Between a toy quadcopter's lithium pouch cell and the circuit board above it there is a gap of 1.3 mm. Something must fill it: to keep the board's solder joints off the foil, to hold the cell down in flight and in crashes, and to give way as the cell swells with age. The cell is 20 x 25 mm, its long edges rounded to 1.5 mm. Measured from its middle, the battery socket's pins stick 0.6 mm out of the board from 14.6 mm toward the tail, and a switch hangs from the board beyond 12.9 mm to one side. The piece goes in together with the cell, from above. Volume: 50,000 a year.

Swelling rules out a hard spacer, so this is soft self-adhesive foam, stuck on the cell before the cell goes in. At 2 mm thick it is squeezed to 1.3 mm. That keeps a light, steady hold on the cell and leaves it room to grow.

The pad is 16 x 18 mm. It stays 2 mm inside the cell's sides, clear of their rounding, and 3.5 mm inside its ends, so a pad stuck on slightly askew does not hang over. It also ends 5.6 mm short of the socket's pins and 4.9 mm short of the switch, which could otherwise dig into it.

Corners of 1 mm radius are less likely to peel. The shape is flat and simple, so it is cut from sheet on a steel-rule die.

CAD program (build123d, mm):

```python
"""Cell pad. Insulates the cell from the flight board and gives as the cell swells."""

from build123d import *

PAD_W, PAD_L, PAD_T, PAD_CORNER = 16, 18, 2, 1  # squeezed to 1.3
width = PAD_W
length = PAD_L
thickness = PAD_T

with BuildPart() as pad:
    with BuildSketch():
        RectangleRounded(width, length, PAD_CORNER)
    extrude(amount=thickness)

result = pad.part
```
